Design the cap that ties a drone's tailplane to the outside of its left tail boom. Two tubes, 5 mm across, come through the soft foam boom and stand 3 mm out of its flat outer face. With the front tube as datum, the rear one lies 112.7 mm aft and 8.8 mm higher. A cable hole of 15 mm, 41 mm aft and 2 mm higher, must be closed against rain. Around the front tube the boom's face is free for 90 mm forward, 190 mm aft, 35 mm up and 40 mm down, but it narrows toward its ends: from 61 mm forward it reaches only 18 mm down, and at 190 mm aft only 26 mm up and 16 mm down. The tailplane loads this side with up to 27.5 N, mostly vertical, and the cap stands in the airstream. One per aircraft, 20 a year.

Foam alone would yield under a 5 mm tube, so the cap catches the tube ends and spreads their load over a wide glued rim. It is about 255 mm long and 59 mm high, which also covers the cable hole.

The tubes end in blind bores of 5.2 mm, 3.5 mm deep, so water cannot follow them in. Even if one tube took all 27.5 N, the bearing pressure would be 27.5 / (5 x 3) = 1.8 MPa, well within PA12.

The cap is 5 mm thick and its outline shrinks toward the outer face, to 95 % in length and 74 % in height, which gives sloping edges to the air. Inside it is hollowed to a face of 1.2 mm. A band 10 mm wide crosses the hollow at each bore and carries the load to the rim.

Printing from nylon powder forms hollow, bands and slopes at once, without a mould.

The curve round the cap's front starts and ends in line with the two straight edges that it meets, 46 mm aft of the front tube above and 36 mm aft below. With its ends left free it would bulge to about 39 mm above the front tube, 4 mm past the free height and 1 mm past the boom's edge; it would also leave steps at the straight edges, where the hollow would break through the slope in gaps, up to about 3 mm wide above and 1 mm below, that let rain in. So led, the cap reaches 33 mm above the front tube and 26 mm below it, stays on the boom's face and is closed.

CAD program (CadQuery, mm):

```python
"""Root plate left. The black cap on the outside of a boom; it seats the stabiliser's spars, the two tubes.

x runs aft and y up, both from the aircraft's origin (y is the aircraft's z); z runs outward from the boom's face.
The front tube lies at x 1625.6, y 73.0.
"""

import cadquery as cq

LEFT = -1
FIT = 0.2
STABILISER_SPAN = 398
STABILISER_ROOT, STABILISER_INCIDENCE = (1550, -STABILISER_SPAN / 2, 56), 6  # nose down, against the pitching moment of wing and flaps
SPAR_D = 5
STABILISER_SPARS = [(77, 9), (190, 6)]  # x, z in the panel
ROOT_PLATE_T = 5
STABILISER_FRAME = cq.Location(STABILISER_ROOT, (0, 1, 0), -STABILISER_INCIDENCE)


def stabiliser_spars():
    """x and z of the stabiliser's spars in the aircraft."""
    spots = [(STABILISER_FRAME * cq.Location((x, 0, z))).toTuple()[0] for x, z in STABILISER_SPARS]
    return [(spot[0], spot[2]) for spot in spots]


ROOT_PLATE_NOSE, ROOT_PLATE_TAIL = [(1672, 104), (1582, 98), (1550, 79), (1586, 59), (1662, 52)], [(1751, 47), (1783, 52), (1805, 72), (1772, 106)]
side = LEFT

middle = cq.Vector(1680, 78)


def outline(z, long, high):
    """The plate's outline at height z, scaled about its middle."""
    nose, tail = ([middle + cq.Vector((x - middle.x) * long, (y - middle.y) * high) for x, y in points] for points in (ROOT_PLATE_NOSE, ROOT_PLATE_TAIL))
    return (
        cq.Workplane("XY", origin=(0, 0, z))
        .spline(nose, tangents=[nose[0] - tail[-1], tail[0] - nose[-1]])  # in line with the straight edges, or it bulges past the boom's edge
        .polyline(tail, includeCurrent=True)
        .close()
    )


base, top = (1, 1), (0.95, 0.74)
plate = cq.Workplane(obj=cq.Solid.makeLoft([outline(0, *base).val(), outline(ROOT_PLATE_T, *top).val()], True))

ribs = cq.Workplane("XY").pushPoints(stabiliser_spars()).rect(10, 80).extrude(ROOT_PLATE_T)
pockets = outline(0, *top).extrude(ROOT_PLATE_T - 1.2).cut(ribs)
spars = cq.Workplane("XY").pushPoints(stabiliser_spars()).circle((SPAR_D + FIT) / 2).extrude(ROOT_PLATE_T - 1.5)
plate = plate.cut(pockets).cut(spars)

result = plate if side == LEFT else plate.mirror("XY")
```
